- Sits between the outer rings of the two ball bearings in a drone motor, and limits how far they can close up.
- Housing bore: 24 mm. The bearings are 12 × 24 × 6 mm.
- A spacer on the shaft, 15 mm outside, holds the inner rings exactly 13 mm apart. It turns with the shaft.
- The upper outer ring rests on a lip with a 21 mm bore. A wave spring pushes the lower outer ring upward with 40 N. That force must preload both bearings through their balls.
- Propeller lift goes from the shaft through the upper bearing into the lip.
- 800 a year.

The length decides whether the preload works. At the full 13 mm this ring would carry the spring's force from one outer ring straight to the other, and the balls would run loose. I make it 12.7 mm. The lower ring then has 0.3 mm of float, and the spring acts through the balls.

It is turned from aluminium 6061-T6. The outside is 23.9 mm, so it slides into the 24 mm bore without sticking. The 21 mm bore matches the housing's lip and leaves 3 mm all round to the spacer that turns inside it.

The wall is 1.45 mm, with 102 mm² of section. If the float ever closes, the ring carries at most the spring's 40 N, or 0.4 MPa. Chamfers of 0.3 mm keep burrs off the bearing faces at all four edges, the bore's as well as the outside's. A burr on a sharp edge would face a bearing and take up part of the 0.3 mm float.

The part in build123d (millimetres):

```python
"""Outer spacer."""

from build123d import *

BOND = 0.1
TOWER_LIP_D = 21
BEARING_D = 24
BEARING_W = 6
BEARING_ZS = (17, 36)


def half_section(points, axis="Z"):
    """Half of a round piece's section, from (diameter, place along the axis) pairs."""
    return Face(Wire.make_polygon([(d / 2, 0, s) if axis == "Z" else (s, d / 2, 0) for d, s in points]))


SPACER_L = BEARING_ZS[1] - BEARING_ZS[0] - BEARING_W
SPACER_FLOAT = 0.3  # the shaft's screw clamps the inner rings, and the wave spring preloads both bearings through their balls
OUTER_SPACER = (BEARING_D - BOND, TOWER_LIP_D, SPACER_L - SPACER_FLOAT)


def spacer_profile(d, bore, length):
    return [(bore, 0.3), (bore + 0.6, 0), (d - 0.6, 0), (d, 0.3), (d, length - 0.3), (d - 0.6, length), (bore + 0.6, length), (bore, length - 0.3)]


with BuildPart() as spacer:
    revolve(half_section(spacer_profile(*OUTER_SPACER)), Axis.Z)

result = spacer.part
```
